A carriage rides on top of a beam, and its drive belt runs inside, well below. This part joins the two and also carries the moving end of an energy chain. Datum: the carriage's middle (x), the belt's middle (y) and the carriage's underside (z = 0, up positive).

- Carriage: M3 screws come down through it at x ±11, y 0.
- Belt: 9 mm wide, its smooth back at z −39.3, along x. A toothed plate comes up against it from below, with M3 threads at x ±8, y 9.5.
- Chain end: a foot 20 x 10 mm, centred on x −8, y 11, its underside at z −18, with two M3 screws 12 mm apart along x. The chain runs off it toward +x.

The belt pulls with up to 38 N either way. The beam's web stands at y −7 and its front wall at y 18; along x keep within ±19, as a cable notch in the carriage begins at x −19 and the drive motor's screw heads come to x −22.7 at the end of travel. We build 30 a year.

Belt, carriage and chain meet at three heights, so I mill one stepped block from 6061 rather than stack plates whose errors would add up. It is tumbled.

The main wall is 36 x 10.5 mm and hangs from the carriage down to the belt's back. At 38 N the pull makes 38 x 39 = 1,500 N mm, or about 68 N on screws 22 mm apart, so two M3 threads in its top are ample.

At the bottom a 5 mm toe reaches forward past the belt's edge. The clamp screws pass through it beside the belt, and the belt is squeezed against the block's flat underside. The chain's seat rises from the toe to z −18. One clamp screw lies right under it, so its head goes down a 16 mm deep counterbore; tighten both clamp screws before the chain goes on, as it runs off right over the other one. The block keeps 2 mm from both web and wall. The chain lies from y 6 to y 16, so above seat and toe the main wall's front stands at y 5.5; at y 6 there would be no gap, and any error in width would make the chain bind or rub. The upright corner between seat and main wall has a radius of 3 mm, as no end mill leaves it sharp: a 6 mm one cuts it from above, 34 mm down to the toe, and the radius still clears the screw's head. Where the seat stands out 3 mm past the toe's front edge, a short upright corner is drawn sharp; the mill may leave its 3 mm radius there too, as it touches nothing.

The part in CadQuery (millimetres):

```python
"""Belt bracket, drawn in the machine's coordinates: the brief's datum lies at x 0, y 59, z 125."""

import math
import cadquery as cq


def pair(middle, apart):
    return (middle - apart / 2, middle + apart / 2)


PITCH = {2: 0.4, 2.5: 0.45, 3: 0.5, 4: 0.7, 5: 0.8}  # ISO 261 coarse
CLEAR = {2: 2.4, 2.5: 2.9, 3: 3.4, 4: 4.5, 5: 5.5}  # ISO 273 medium
CAP_HEAD = {2: 3.8, 3: 5.5, 4: 7, 5: 8.5}  # ISO 4762
BLOCKS = {15: (16, 4, 32, 42.1, 26.7, 20, 25, 4), 12: (13, 3, 27, 34.7, 21.7, 15, 20, 3.5), 9: (10, 2, 20, 28.9, 18.9, 10, 15, 3)}
PROFILE_25 = (25, 6.5, 2.2, 8, 5)
BELT_PITCH = 2
BELT_BACK = 0.376
FOOT_H = 20
BASE_T = 6
BASE_Z = FOOT_H + BASE_T
FLOOR_T = 6
FLOOR_Z = (BASE_Z + PROFILE_25[0], BASE_Z + PROFILE_25[0] + FLOOR_T)
FLANGE_Z = (101, 109)
X_PULLEY_Z = 79
X_TEETH = 20
X_BELT_Y = 59
CARRIAGE_Z = FLANGE_Z[1] + BLOCKS[15][0]
BRACKET_L, BRACKET_Y = 36, (54, 65)
BRACKET_Z = X_PULLEY_Z + X_TEETH * BELT_PITCH / (2 * math.pi) + BELT_BACK
BRACKET_SCREWS = [(x, X_BELT_Y, CARRIAGE_Z) for x in pair(0, 22)]
BRACKET_TOE = 72
BRACKET_TOE_T = 5
X_CLAMP_SCREWS = [(x, 68.5) for x in pair(0, 16)]
CHAIN_W, CHAIN_R, CHAIN_END_X = 10, 25, (-18, 2)  # so far left that the chain's bend stays clear of the bracket and of the belt's idler pulley at the beam's right end
CHAIN_X = sum(CHAIN_END_X) / 2
CHAIN_Y, CHAIN_SEAT_Z = BRACKET_Y[1] + CHAIN_W / 2, FLOOR_Z[1] + 2 * CHAIN_R
WALL_FRONT = BRACKET_Y[1] - 0.5  # the main wall stands this far back from the chain
SEAT_CORNER = 3  # radius that a 6 mm end mill leaves


def slab(xs, ys, zs):
    return cq.Workplane("XY", origin=(xs[0], ys[0], zs[0])).box(
        xs[1] - xs[0], ys[1] - ys[0], zs[1] - zs[0], centered=False
    )


def tapped(body, points, m, depth):
    """A thread at its major diameter; a blind one is drilled three pitches deeper and ends in the drill's point."""
    core, deep = m - PITCH[m], depth + 3 * PITCH[m]
    thread = (
        cq.Workplane("XZ")
        .polyline([
            (0, 0),
            (m / 2, 0),
            (m / 2, -depth),
            (core / 2, -depth),
            (core / 2, -deep),
            (0, -deep - 0.3 * core),
        ])
        .close()
        .revolve(360, (0, 0), (0, 1))
    )
    for point in points:
        body = body.cut(thread.translate(point))
    return body


MOVING_CHAIN_HOLES = [(x, CHAIN_Y, CHAIN_SEAT_Z) for x in pair(CHAIN_X, 12)]

toe = BRACKET_Z + BRACKET_TOE_T
bracket = (
    slab(pair(0, BRACKET_L), (BRACKET_Y[0], WALL_FRONT), (BRACKET_Z, CARRIAGE_Z))
    .union(slab(pair(0, BRACKET_L), (BRACKET_Y[0], BRACKET_TOE), (BRACKET_Z, toe)))
    # the chain's moving end lies on it, level like the fixed one
    .union(slab(CHAIN_END_X, (WALL_FRONT, CHAIN_Y + CHAIN_W / 2), (BRACKET_Z, CHAIN_SEAT_Z)))
)

# the upright corner between seat and main wall
corner = (CHAIN_END_X[1], WALL_FRONT, (toe + CHAIN_SEAT_Z) / 2)
bracket = bracket.edges("|Z").edges(cq.selectors.NearestToPointSelector(corner)).fillet(SEAT_CORNER)

bracket = tapped(bracket, BRACKET_SCREWS, 3, 10)
bracket = (
    bracket.copyWorkplane(cq.Workplane("XY", origin=(0, 0, toe)))
    .pushPoints(X_CLAMP_SCREWS[1:])
    .hole(CLEAR[3])
)
bracket = (
    bracket.copyWorkplane(cq.Workplane("XY", origin=(0, 0, CHAIN_SEAT_Z)))
    .pushPoints(X_CLAMP_SCREWS[:1])
    .cboreHole(CLEAR[3], math.ceil(CAP_HEAD[3] + 0.2), CHAIN_SEAT_Z - toe)
)
bracket = tapped(bracket, MOVING_CHAIN_HOLES, 3, 6)

result = bracket
```
